Under a small drone's belly hangs a circuit board with infrared emitters and receivers that look for walls. Design its hood: no emitter may shine straight into a receiver.

Origin is on the flat belly, y forward; depths are downward.
- The board is 15.8 x 31.1 x 0.8 mm, centred at y = 16.35, and lies against the belly. It has a 9 mm square window at y = 18.2, where a camera looks down from 0.2 mm inside the belly and needs 35 degrees clear each way.
- Six leads are soldered into the board beside the window, in a row along y around (6.4, 18.2). Their joints need room below it.
- Emitters at (±4.25, 2.6) and receivers at (±4.25, 9.1) look sideways. An emitter at (-4.25, 27.85) and a receiver at (4.25, 27.85) look ahead.
- The belly offers 1.1 mm screw pilots at (±10.6, 20.5) and 1.5 mm holes at (±10.6, 23.5).
- A 2.4 mm stub hangs at (0, -1.8).
- The ground is at 8 mm; keep 2 mm off it.

Keep the tooling simple. We need 200,000 a year.

Stray light is the enemy, so each of the six sensors gets a cell of its own with walls of about 1 mm, in black ABS. The board sits in a 0.8 mm rebate and roofs the cells.

The hood is 18 x 33.3 mm and 5 mm deep, which leaves 3 mm to the ground and just clears the stub behind. Each sensor looks out through a slit that is open toward the board: 2.2 mm wide at the sill for emitters, 3.8 mm for receivers. Such slits need no slide. Their sides lean 5 degrees, because the halves of the mould shut on each other there.

A square shaft, 8.9 mm wide at its mouth, serves the camera. Its edge is 5.2 mm below the lens, so about 40 degrees stay clear each way. The hollow to its right leaves room for the leads' joints.

Two lugs take the screws, and pegs beside them locate the hood. The gate is in a notch of the rear rim, 0.8 mm below the belly, so its trace can't hold the hood off.

The part in build123d (millimetres):

```python
"""Visor. z is up from the ground, and the belly is at z = 8; x and y are the brief's."""

import math
from functools import cache
from build123d import *

STOUT_WALL = 0.9
VISOR_WALL = 1
CORNER_R = 0.5  # inside, where walls meet
RIB_DRAFT = 0.6
SHUT_DRAFT = 5
CLEAR_D = 1.6
PEG_D = 1.3
BELLY = 8
BOARD_T = 0.8
DOWN_Y = 18.2
VISOR_W, VISOR_REAR, VISOR_FRONT, VISOR_BOTTOM, OBSTACLE_Z = 18, -0.3, 33, 3, BELLY - BOARD_T
VISOR_GATE_X, VISOR_GATE_W = 5, 3.2  # a notch in the visor's rear rim sinks its gate away from the belly
SIGHT_W, EMITTER_L, RECEIVER_L = 9, 3.8, 7.2  # the downward camera's shaft, and the side cells
EMITTER_SLIT, RECEIVER_SLIT, SLIT_SILL = 2.2, 3.8, 4.5  # widths at the sill
EMITTER_Y = VISOR_REAR + VISOR_WALL + EMITTER_L / 2
RECEIVER_Y = EMITTER_Y + VISOR_WALL + (EMITTER_L + RECEIVER_L) / 2
HOOD_X = (VISOR_W - VISOR_WALL) / 4  # the middle of each row of cells
VISOR_SCREWS, VISOR_PEGS = [(s * 10.6, 20.5) for s in (-1, 1)], [(s * 10.6, 23.5) for s in (-1, 1)]


def tan(degrees):
    return math.tan(math.radians(degrees))


def level(z, way=1, at=(0, 0)):
    """A level sketch plane that faces up (1) or down (-1)."""
    return Plane((*at, z), x_dir=(way, 0, 0), z_dir=(0, 0, way))


def pad(w, length, root, tip, at=(0, 0), r=0, lean=RIB_DRAFT):
    """A rib, pad or pocket between two heights: w x length at its tip, drafted toward its root."""
    face = level(tip, 1 if tip > root else -1, at)
    with BuildPart() as p:
        with BuildSketch(face):
            if r:
                RectangleRounded(w, length, r)
            else:
                Rectangle(w, length)
        extrude(amount=-abs(tip - root))
        if lean:
            draft(p.faces().sort_by(Axis.Z)[1:-1], face, lean)
    return p.part


def post(d, root, tip, at=(0, 0), lean=RIB_DRAFT):
    """A boss, peg or cored hole between two heights: d at its tip, drafted toward its root."""
    high, base = abs(tip - root), level(root, 1 if tip > root else -1, at)
    return Solid.make_cone(d / 2 + high * tan(lean), d / 2, high, base) if lean else Solid.make_cylinder(d / 2, high, base)


def peg(root, tip, at, d=PEG_D):
    """A straight peg with a lead-in."""
    way = 1 if tip > root else -1
    return post(d, root, tip - way * 0.3, at, 0) + post(d - 0.6 * tan(30), tip - way * 0.3, tip, at, 30)


def visor_body():
    with BuildPart() as p:
        add(pad(VISOR_W, VISOR_FRONT - VISOR_REAR, BELLY, VISOR_BOTTOM, (0, (VISOR_FRONT + VISOR_REAR) / 2), 1.2))
        chamfer(p.edges().group_by(Axis.Z)[0], 0.5)
    return p.part


def visor_cell(x, y, w, length):
    """A sensor's cell, or a hollow beside the camera's shaft, rounded in every corner."""
    with BuildPart() as p:
        add(pad(w - 0.1, length - 0.1, BELLY, VISOR_BOTTOM + VISOR_WALL, (x, y), CORNER_R + 0.1))
        fillet(p.edges().group_by(Axis.Z)[0], CORNER_R)
    return p.part


def visor_slits():
    """Their edges lean, as the mould shuts in them."""
    slits = [(3, width, s * VISOR_W / 2, y) for s in (-1, 1) for width, y in ((EMITTER_SLIT, EMITTER_Y), (RECEIVER_SLIT, RECEIVER_Y))]
    slits += [(EMITTER_SLIT, 3, -HOOD_X, VISOR_FRONT), (RECEIVER_SLIT, 3, HOOD_X, VISOR_FRONT)]
    return [pad(w, length, BELLY, SLIT_SILL, (x, y), lean=SHUT_DRAFT) for w, length, x, y in slits]


def visor_gate_notch(reach):
    return pad(VISOR_GATE_W, reach, BELLY, OBSTACLE_Z, (VISOR_GATE_X, VISOR_REAR + VISOR_WALL - reach / 2), lean=SHUT_DRAFT)


@cache
def make_visor():
    """The obstacle sensor's opaque hood. Each of three emitters and three receivers has a cell of its own, and looks out through an open slit: left, right and ahead."""
    wide, half = VISOR_W / 2 - 1.5 * VISOR_WALL, VISOR_W / 2
    front_cell = DOWN_Y + SIGHT_W / 2 + VISOR_WALL, VISOR_FRONT - VISOR_WALL
    beside = half - SIGHT_W / 2 - 2 * VISOR_WALL
    with BuildPart() as p:
        add(visor_body())
        for screw, dowel in zip(VISOR_SCREWS, VISOR_PEGS):
            add([pad(3.8, dowel[1] - screw[1] + 3.4, BELLY, BELLY - VISOR_WALL, (screw[0], (screw[1] + dowel[1]) / 2 - 0.2), 0.8), peg(BELLY, BELLY + STOUT_WALL, dowel)])
        add([post(CLEAR_D, BELLY, VISOR_BOTTOM, at, 0) for at in VISOR_SCREWS], mode=Mode.SUBTRACT)
        add(pad(VISOR_W - 2 * VISOR_WALL, VISOR_FRONT - VISOR_REAR - 2 * VISOR_WALL, BELLY, OBSTACLE_Z, (0, (VISOR_FRONT + VISOR_REAR) / 2), 0.4, 0), mode=Mode.SUBTRACT)
        add([pad(SIGHT_W - 0.1, SIGHT_W - 0.1, BELLY, VISOR_BOTTOM, (0, DOWN_Y), 1), visor_gate_notch(2 * VISOR_WALL)], mode=Mode.SUBTRACT)
        for s in (-1, 1):
            cells = [(s * HOOD_X, EMITTER_Y, wide, EMITTER_L), (s * HOOD_X, RECEIVER_Y, wide, RECEIVER_L), (s * HOOD_X, sum(front_cell) / 2, wide, front_cell[1] - front_cell[0]),
                     (s * (half - VISOR_WALL - beside / 2), DOWN_Y, beside, SIGHT_W)]
            add([visor_cell(*cell) for cell in cells], mode=Mode.SUBTRACT)
        add(visor_slits(), mode=Mode.SUBTRACT)
    return p.part


result = make_visor()
```
